A gloved hand turns this ring to lock a drone's folding arm open, and backs it off to free the fold. It works outdoors, often, and mustn't seize or shake loose.

Positions are along the arm's axis, outward from the hinge, in mm. The fixed socket ends in a nose, 39.6 across from 17 to 26, then tapering 10° a side to 33; its axis lies 0.2 above the arm's. The arm's spigot has an M36 x 1.5 male thread from 33.5 to 47, a 32.3 land to 60 with a 30 x 1.5 O-ring at 57.5 in a groove 30 across, and is 28 across from there to 74. A 25 mm tube follows, along which the freed ring may slide.

Thrust doesn't load it. In a hard landing the arm's weight pulls down with up to 7 N m about the hinge.

Acetal runs dry on an anodised thread without galling, and the load is small: 7 N m taken about 30 mm from the hinge is some 230 N. It is bored, threaded and turned from rod, then fluted on the mill.

The mouth is a 10 degree cone, 40 mm across at 26. Because the nose sits 0.2 mm high, the collar bears on its crown and draws the spigot upward, which takes out the play. Every inner shoulder has 2.5 mm left when the cone seats, so wear is taken up by turning further.

The thread is 10.5 mm long, or seven turns. Five turns move the mouth past the nose's end and free the arm. Behind it a 32.6 mm bore squeezes the O-ring by 13%, whose drag keeps the collar from creeping.

The grip is 46 mm across with 28 shallow flutes, for gloves. Behind it the body curves down to a 32 mm neck.

The model, in CadQuery:

```python
"""Lock collar."""

import math
import cadquery as cq

NOSE_S = 33
NOSE_D, NOSE_TAPER = 40, 10  # the collar's mouth wedges on this cone
THREAD_D = 36
THREAD_END = 47
SPIGOT_D = 28
LAND_D, LAND_END = 32.3, 60
COLLAR_D, COLLAR_END_D, COLLAR_PLAY = 46, 32, 0.3
COLLAR_S, COLLAR_TAPER_S, COLLAR_END = 26, 53, 72
GRIP_END, COLLAR_BODY_D = 47, 45  # the fluted grip stands proud of the body
TAKE_UP = 2.5  # the collar can go this much further before any shoulder meets
COLLAR_THREAD = (NOSE_S + TAKE_UP, 46)
COLLAR_RELIEF = (THREAD_END + TAKE_UP, 36.4)
FLUTES, FLUTE_S, FLUTE_L, FLUTE_R, FLUTE_DEPTH = 28, 35, 10, 3, 0.5


def cone(s, lift=0):
    """A point of the collar's cone, or of one whose axis is lifted and whose crown touches it."""
    return s, NOSE_D - 2 * lift - 2 * (s - COLLAR_S) * math.tan(math.radians(NOSE_TAPER))


COLLAR_INSIDE = [(COLLAR_S, NOSE_D + 0.6), cone(COLLAR_S + 0.4), cone(COLLAR_THREAD[0]), (COLLAR_THREAD[0], THREAD_D), (COLLAR_THREAD[1], THREAD_D),
                 (COLLAR_THREAD[1], COLLAR_RELIEF[1]), COLLAR_RELIEF, (COLLAR_RELIEF[0], LAND_D + 1.5), (COLLAR_RELIEF[0] + 1.5, LAND_D + COLLAR_PLAY),
                 (LAND_END + TAKE_UP, LAND_D + COLLAR_PLAY), (LAND_END + TAKE_UP, SPIGOT_D + COLLAR_PLAY), (COLLAR_END, SPIGOT_D + COLLAR_PLAY)]
COLLAR_WAIST = ((COLLAR_TAPER_S + COLLAR_END) / 2, (COLLAR_BODY_D + COLLAR_END_D) / 2)  # where its shoulder turns into its neck

profile = (
    cq.Workplane("XZ")
    .moveTo(GRIP_END + 0.5, COLLAR_BODY_D / 2)
    .lineTo(COLLAR_TAPER_S, COLLAR_BODY_D / 2)
    .tangentArcPoint((COLLAR_WAIST[0], COLLAR_WAIST[1] / 2), relative=False)
    .tangentArcPoint((COLLAR_END, COLLAR_END_D / 2), relative=False)
)
for s, d in [*reversed(COLLAR_INSIDE), (COLLAR_S, COLLAR_D - 2), (COLLAR_S + 1, COLLAR_D), (GRIP_END, COLLAR_D)]:
    profile = profile.lineTo(s, d / 2)
collar = profile.close().revolve(360, (0, 0, 0), (1, 0, 0))

# neighbouring flute circles overlap outside the collar, so every other one is cut at a time
for start in (0, 360 / FLUTES):
    flutes = (
        cq.Workplane("YZ", origin=(FLUTE_S, 0, 0))
        .polarArray(COLLAR_D / 2 + FLUTE_R - FLUTE_DEPTH, start, 360, FLUTES // 2)
        .circle(FLUTE_R)
        .extrude(FLUTE_L)
    )
    collar = collar.cut(flutes)

result = collar
```
